Three electric leads run from a belt to a leg exoskeleton. When the wearer sits down the distance changes, so the leads must slide at the top of the thigh frame while staying in order. This part is the fixed half of their guide; a cap closes it from outside.

Datum: the upper of two M3 threads in the thigh bar's outer face, x to the rear, y up. The second thread is 23 mm below.
- The bar is 25 mm wide, centred on the threads, and ends 7 mm above the datum.
- Leads are 3.2 mm thick. They cross y = 0 at x = 15, 21.5 and 34.5, the last one slanting by 35 degrees. Their axes lie 10 mm outside the bar's face, in the joint with the cap.
- The cap's M3 screws are at (8.5, 0) and (43, 4).
- A bracket's upper edge runs through (8, -40), (36, -27) and (57, -27).
- 20 a year; the cap comes off for service.

The leads pass behind the bar, so the part is a plate on the bar with a thicker block reaching to the rear. The plate is 4 mm thick under its two screws. The block is 10 mm thick, which puts its face on the leads' axes.

Half-round grooves of 4.5 mm diameter are cut into that face, and the cap has the other halves. That leaves 1.3 mm of play round each lead, so it slides without being pinched. As the guide is split, leads can be laid in with their plugs already on.

The cap will be taken off again, and screws cut into nylon wear out. Two 4 mm holes, 7 mm deep, therefore take threaded brass inserts, melted in. The lower rear corner is cut away at a slant, which keeps about 4 mm or more from the bracket.

Powder-printed PA12 suits 20 a year, and its slanted groove costs nothing extra.

The model, in build123d:

```python
"""Lead holder. The brief's datum lies at (6, 273, 0) here; x is to the rear, y up, and z outward from the bar's face."""

import math
from build123d import *

CLEAR = {3: 3.4, 4: 4.5, 5: 5.5, 6: 6.6}
THIGH_X = 6  # x of the thigh bar's middle and of its two threads
HOLDER_SCREWS = (250, 273)
HOLDER = [(-8, 243, 4), (27, 243, 6), (55, 263, 6), (55, 282, 4), (-8, 282, 4)]
HOLDER_T = 10
HOLDER_SEAT = 4
GRIP = [(10.5, 264, 3), (54, 264, 3), (54, 282, 3), (10.5, 282, 3)]
GRIP_SCREWS = [(14.5, 273), (49, 277)]
GUIDE_D, GRIP_LEADS = 4.5, [((21, 273), 0), ((27.5, 273), 0), ((40.5, 273), 35)]  # bore, middle and slant of the guides that the leads slide in


def outline(corners, plane=Plane.XY):
    """A polygon whose corners are rounded one by one."""
    points = [Vector(c[0], c[1]) for c in corners]
    arcs = []
    for k, corner in enumerate(corners):
        back, on = (points[k - 1] - points[k]).normalized(), (points[(k + 1) % len(points)] - points[k]).normalized()
        half = math.acos(max(-1, back.dot(on))) / 2
        reach, rise = corner[2] / math.tan(half), corner[2] / math.sin(half) - corner[2]
        arcs.append((points[k] + back * reach, points[k] + (back + on).normalized() * rise if corner[2] else None, points[k] + on * reach))
    with BuildSketch(plane) as sketch:
        with BuildLine():
            for before, (start, middle, end) in zip(arcs[-1:] + arcs, arcs):
                Line(before[2], start)
                if middle is not None:
                    ThreePointArc(start, middle, end)
        make_face()
    return sketch.sketch


def on_top(points, z):
    return [Pos(x, y, z) for x, y in points]


def in_line(heights, x=0):
    return [(x, y) for y in heights]


GROOVES = [Pos(*middle, HOLDER_T) * Rot(0, 0, slant) * Rot(90, 0, 0) for middle, slant in GRIP_LEADS]

with BuildPart() as part:
    extrude(outline(HOLDER), HOLDER_SEAT, dir=(0, 0, 1))
    extrude(outline(GRIP), HOLDER_T, dir=(0, 0, 1))
    with Locations(*GROOVES):
        Hole(GUIDE_D / 2)
    with Locations(*in_line(HOLDER_SCREWS, THIGH_X)):
        Hole(CLEAR[3] / 2)
    with Locations(*on_top(GRIP_SCREWS, HOLDER_T)):
        Hole(2, 7)

result = part.part
```
